A kettle's mains cord must not pull out of its base. I need the piece that holds it down.

The round cord is 6.5 mm thick and lies on two ribs, 0.8 mm high, on the base's floor. On each side stands a boss whose top is 5.8 mm above that floor. The bosses are 14 mm apart and take 2.2 mm screws with heads 4.2 mm across and 1.8 mm high. The lid of the base is 10 mm above the floor, and nothing may touch it.

Design for a 60 N pull on the cord. With friction of 0.5 above and below, that takes a 60 N squeeze. The piece touches the cord's sheath inside a mains compartment. Yearly need: 100,000.

A straight bar across the two bosses does the job. Its flat underside sits 5.0 mm above the ribs, so the 6.5 mm cord is squeezed by 1.5 mm.

The bar is 21 × 7 mm and 2 mm thick at the screws. Between them a ridge adds 1.4 mm, because bending is greatest in the middle: 60 N × 14 mm / 4 = 210 N mm. Over a 7 × 3.4 mm section that is 16 MPa, which is low for PA6. The flame-retardant grade suits the mains compartment.

The ridge is on top, away from the cord. It is 9.4 mm wide at its foot, within the 9.8 mm between the screw heads. Its crest is 9.2 mm above the floor, and the heads end at 9.6 mm, so both clear the lid. A simple two-plate mould makes it, with the 2.4 mm holes along the draw.

CAD program (OpenSCAD, mm):

```openscad
// Cord clamp. z = 0 is its underside, which rests on the bosses 5.8 mm above the base's floor.

$fn = 96;

wall = 2;
clamp_pitch = 14;
clamp_w = 7;

eps = 0.01;

module clamp() {
    linear_extrude(wall)
        hull()
            for (x = [-clamp_pitch / 2, clamp_pitch / 2])
                translate([x, 0]) circle(d = clamp_w);
}

module holes() {
    for (x = [-clamp_pitch / 2, clamp_pitch / 2])
        translate([x, 0, -eps]) cylinder(h = wall + 2 * eps, r = 1.2);
}

// The rib's foot is sunk into the clamp.
module rib() {
    rotate([90, 0, 0])
        linear_extrude(clamp_w, center = true)
            polygon([
                [-4.7, wall / 2], [4.7, wall / 2], [4.7, wall],
                [3.3, wall + 1.4], [-3.3, wall + 1.4], [-4.7, wall]
            ]);
}

union() {
    difference() {
        clamp();
        holes();
    }
    rib();
}
```
